A drone's forward radar and two cameras share one housing on the side of its nose.

Datum: the radar antenna's axis where it crosses the nose's flat side wall. u rearward, v up, w outward from the wall, in mm.

- Nose wall: the nose begins at u 58 with a rounded corner, its flat wall at u 62. M5 threads at (65, 32), (107, 12), (139, 12); a 14 mm lead hole at (131, 32).
- Radar: mounting face at w 8, M4 screws at (4, ±38). Its body, 60 in diameter about (4, 0), reaches w 44. It gives off 10 W.
- Radar cover: its 4 mm flange lies on the front chamber's rim at w 0 and ends at u 52, with M4 screws at (−50, 42), (37, 42), (−27, −66), (11, −66).
- Cameras: look forward from u −65, at w 29, v 20 and −19. Threaded barrels M20 × 1 with nuts inside; bezels 31 and 27 in diameter. They give off 2 W each.
- Carries about 0.5 kg; 10 g on landing.
- Rain, dust, hose-down.
- 3,000 a year.

The housing needs stiff mounts, many threads and a way out for 14 W, so it is die-cast in A380. All of it opens toward the nose, and the die draws that way without slides. The wall and the radar cover close it, but a cover that ends at u 52 leaves the arm open as far as the flat wall at u 62: a slot 10 mm wide and 45 mm high, which lets in rain and the hose's jet. The housing can't bridge it, because the leads pass there and a bridge over them would be an undercut in the die. So the cover's designer is asked for a tongue on the flange, as thick as the flange, from v −2 to 47 and back to u 56.5, which is 1.5 mm short of the nose. The cover doesn't have it yet: until it does, the arm is open to rain and hose-down, and no housing should go into service. The arm's rim lies at w 0 like the front chamber's, so the tongue rests flat on it. At the nose's rounded corner a wedge is left, 5.5 mm wide at the rim. A 6 mm bead of silicone sealant fills it: it is laid along the tongue's rear edge before housing and cover are slid onto the nose from the front, and its ends are smoothed over the arm's rim from outside.

The front chamber is 60 mm deep outside: the radar and the larger bezel reach w 44 and 44.5, and the cameras' leads pass behind the radar, in the 13.8 mm before the wall. The rear arm is only 31 mm deep: it carries leads from the nose's hole and the three M5 mounting screws. Their heads sit in 9.6 mm wells on a 5 mm floor, reached from outside.

Posts from the outer wall bring threads to the radar's face and the cover's screws. Walls are 2.2 mm. Eleven fins, 12 mm high, stand outside behind the radar. Its body does not touch the wall, so heat arrives through the posts and the air inside; that path and the joints, which have no gasket, are to be tested. The 20.5 mm camera holes and the threads are drilled in a jig.

CAD program (CadQuery, mm):

```python
"""Camera head, in the aircraft's axes: x = -45 - w, y = u - 405, z = v - 20. Open toward +x, where the radar cover (radome) and the nose lie; a tongue, which the cover doesn't have yet, and a bead of sealant are to close the arm between them. The fins on its outer side cool the radar."""

import math
import cadquery as cq

DRAFT = 1  # degrees, the usual one on moulded and cast faces
PITCH = {2.5: 0.45, 3: 0.5, 4: 0.7, 5: 0.8, 6: 1, 8: 1.25, 12: 1.75, 20: 1}
CLEAR = {2.5: 2.9, 3: 3.4, 4: 4.5, 5: 5.5, 6: 6.6, 8: 9}  # clearance holes
BOTH = (1, -1)
NOSE_X = 45
RADAR_Y = -405
RADAR_Z = -20
HEAD_SIDE, HEAD_FRONT, HEAD_ARM = -105, -470, -76
RADOME_SCREWS = [(-455, 22), (-368, 22), (-432, -86), (-394, -86)]
HEAD_SCREWS = [(-340, 12), (-298, -8), (-266, -8)]
CAMERA_X, CAMERAS = -74, ((0, 31), (-39, 27))  # height and bezel


def outline(points, x):
    """A closed wire at x through corners (y, z, radius)."""
    corners, turns = [cq.Vector(p[0], p[1]) for p in points], []
    for k, (_, _, radius) in enumerate(points):
        here = corners[k]
        back, on = (corners[k - 1] - here).normalized(), (corners[(k + 1) % len(points)] - here).normalized()
        half = back.getAngle(on) / 2
        reach = radius / math.tan(half)
        turns.append((here + back * reach, here + (back + on).normalized() * (radius / math.sin(half) - radius), here + on * reach) if radius else (here,))
    drawing = cq.Workplane("YZ", origin=(x, 0, 0)).moveTo(turns[0][0].x, turns[0][0].y)
    for k, turn in enumerate(turns):
        if k:
            drawing = drawing.lineTo(turn[0].x, turn[0].y)
        if len(turn) > 1:
            drawing = drawing.threePointArc(turn[1], turn[2])
    return drawing.close().val()


def inset(points, by):
    """The same corners, convex and counterclockwise, with every side moved inward."""
    corners = [cq.Vector(p[0], p[1]) for p in points]
    moved = []
    for k, (_, _, radius) in enumerate(points):
        a, b = (corners[k] - corners[k - 1]).normalized(), (corners[(k + 1) % len(points)] - corners[k]).normalized()
        to = corners[k] + cq.Vector(-a.y - b.y, a.x + b.x) * (by / (1 + a.dot(b)))
        moved.append((to.x, to.y, radius - by if radius else 0))
    return moved


def drafted(points, start, end, draft=DRAFT):
    """A loft along x that has its full size at start and tapers toward end (it widens if draft is negative)."""
    by = abs(end - start) * math.tan(math.radians(draft))
    return cq.Solid.makeLoft([outline(points, start), outline(inset(points, by), end)])


def box(x0, x1, y0, y1, radius=0):
    return [(x0, y0, radius), (x1, y0, radius), (x1, y1, radius), (x0, y1, radius)]


def rod(at, along, d, length, draft):
    """A round boss or pin from a point, tapering by its draft."""
    return cq.Solid.makeCone(d / 2, d / 2 - length * math.tan(math.radians(draft)), length, cq.Vector(*at), cq.Vector(*along))


def drilling(at, along, d, depth, tap=0, thread=0):
    """A machined hole. depth is that of the full diameter; tap and thread are the size and depth of its thread."""
    point = d / 2 / math.tan(math.radians(59))
    steps = [(0, tap / 2), (thread, tap / 2), (thread, d / 2)] if tap else [(0, d / 2)]
    return (
        cq.Workplane(cq.Plane(at, along, (0, 0, 1)))
        .polyline([(0, 0), *steps, (depth, d / 2), (depth + point, 0)])
        .close()
        .revolve(360, (0, 0, 0), (1, 0, 0))
    )


def tapped(at, along, size, thread):
    return drilling(at, along, round(size - PITCH[size], 1), thread + 2 * PITCH[size], size, thread)


HEAD_PLAN = [(HEAD_FRONT, 28, 8), (HEAD_FRONT, -60, 10), (-442, -92, 8), (-384, -92, 8), (-353, -44, 14), (-353, 28, 8)]
CAMERA_FRAME = cq.Plane(
    cq.Location((-NOSE_X, HEAD_FRONT, 0))
    * cq.Location((0, 0, 0), (0, 0, 1), -DRAFT)
    * cq.Location((CAMERA_X + NOSE_X, 0, 0))
)  # on the head's drafted face
HEAD_WALL, CAMERA_BORE, RADAR_SCREWS, RADAR_SEAT = 2.2, 20.5, [(RADAR_Y + 4, RADAR_Z + k * 38) for k in BOTH], -NOSE_X - 8
HEAD_HOLES = [
    *(tapped((-NOSE_X, y, z), (-1, 0, 0), 4, 10) for y, z in RADOME_SCREWS),
    *(tapped((RADAR_SEAT, y, z), (-1, 0, 0), 4, 10) for y, z in RADAR_SCREWS),
    *(drilling(CAMERA_FRAME.toWorldCoords((0, 0, z)), CAMERA_FRAME.yDir, CAMERA_BORE, 4) for z, _ in CAMERAS),
]
machined = True

face, wall, arm = -NOSE_X, HEAD_WALL, box(-362, -226, -22, 27, 8)
head = (
    cq.Workplane(obj=drafted(HEAD_PLAN, face, HEAD_SIDE))
    .union(drafted(arm, face, HEAD_ARM))
    .cut(drafted(inset(HEAD_PLAN, wall), face, HEAD_SIDE + wall))
    .cut(drafted(inset(arm, wall), face, HEAD_ARM + wall))
)
for z in range(-35, 36, 7):
    reach = math.sqrt(42**2 - z * z)
    head = head.union(drafted(box(RADAR_Y - reach, RADAR_Y + reach, RADAR_Z + z - 1.4, RADAR_Z + z + 1.4), HEAD_SIDE, HEAD_SIDE - 12, 2))
for x, (y, z) in [*((face, at) for at in RADOME_SCREWS), (RADAR_SEAT, RADAR_SCREWS[0])]:
    low, high = sorted((z - math.copysign(3.4, z), 26 if z > 0 else -90))
    head = head.union(drafted(box(y - 3.4, y + 3.4, low, high, 1), x, HEAD_SIDE + wall, -0.6))
head = head.union(rod((RADAR_SEAT, *RADAR_SCREWS[1]), (-1, 0, 0), 8, RADAR_SEAT - HEAD_SIDE - wall, -0.6))
for y, z in HEAD_SCREWS:
    head = head.union(rod((face, y, z), (-1, 0, 0), 14, face - HEAD_ARM - wall, -DRAFT))
for y, z in HEAD_SCREWS:
    head = head.cut(rod((face - 5, y, z), (-1, 0, 0), 9.6, 30, -DRAFT))
    head = head.cut(rod((face, y, z), (-1, 0, 0), CLEAR[5], 5, -DRAFT))
if machined:
    for hole in HEAD_HOLES:
        head = head.cut(hole)

result = head
```
